- Carries a removable pedal bar on the crank of a foot pump.
- Datum: the crank's axis; distances run out along the tube.
- Crank: two 304 stainless side plates, 25 mm apart, hold this piece between them out to 73 mm. A 32 mm hub lies on the axis.
- Pedal bar: 18 mm round, starting at 30 mm. It has an M8 tapped cross hole at 155 mm, for a bolt 25 mm long under its head.
- Load: 600 N on the tread, 454 mm out and 80 mm to one side, so the bar also tries to twist.
- The bar must come off with one spanner.
- Washed daily; 400 a year.

The gap between the side plates asks for something 25 mm wide, and 25 x 25 x 3 mm box tube in 304 fits it with flat faces to weld. Its 19 mm inside takes the 18 mm bar.

It runs from 22 mm, clear of the hub, to 180 mm, so it grips the bar over 150 mm. At the mouth the bar presses with 600 x 424 / 150 = 1.7 kN. Where the side plates end, that bends the tube with 1.7 kN x 107 mm = 181 N·m. With its rounded corners the tube has about 1,560 mm3, so this is 116 MPa, about half of yield.

A round bar could turn in a square tube. The 8.2 mm bolt hole therefore goes through both walls, and the bolt's tip rests in the far one. The twist, 600 N x 80 mm = 48 N·m, becomes 2.2 kN at each wall, or 91 MPa of bearing.

Sawing and one drilling are all it needs.

CAD program (CadQuery, mm):

```python
"""Crank tube, along z: z = 0 is its inner end, 22 mm out from the crank's axis."""

import cadquery as cq

CRANK_TUBE = (25, 25, 3)
CRANK_TUBE_SPAN = (22, 180)
PEDAL_BOLT_S = 155
PEDAL_HOLE = 8.2


def box_tube(w, h, wall, length):
    bore = (
        cq.Workplane("XY")
        .rect(w - 2 * wall, h - 2 * wall)
        .extrude(length)
        .edges("|Z")
        .fillet(0.5 * wall)
    )
    return cq.Workplane("XY").rect(w, h).extrude(length).edges("|Z").fillet(1.5 * wall).cut(bore)


CRANK_TUBE_L, CRANK_TUBE_HOLE = CRANK_TUBE_SPAN[1] - CRANK_TUBE_SPAN[0], PEDAL_BOLT_S - CRANK_TUBE_SPAN[0]

# the bolt's tip lies in the far wall, against the twist of the offset tread
pedal_hole = (
    cq.Workplane("XZ", origin=(0, 0, CRANK_TUBE_HOLE))
    .circle(PEDAL_HOLE / 2)
    .extrude(CRANK_TUBE[1], both=True)
)

result = box_tube(*CRANK_TUBE, CRANK_TUBE_L).cut(pedal_hole)
```
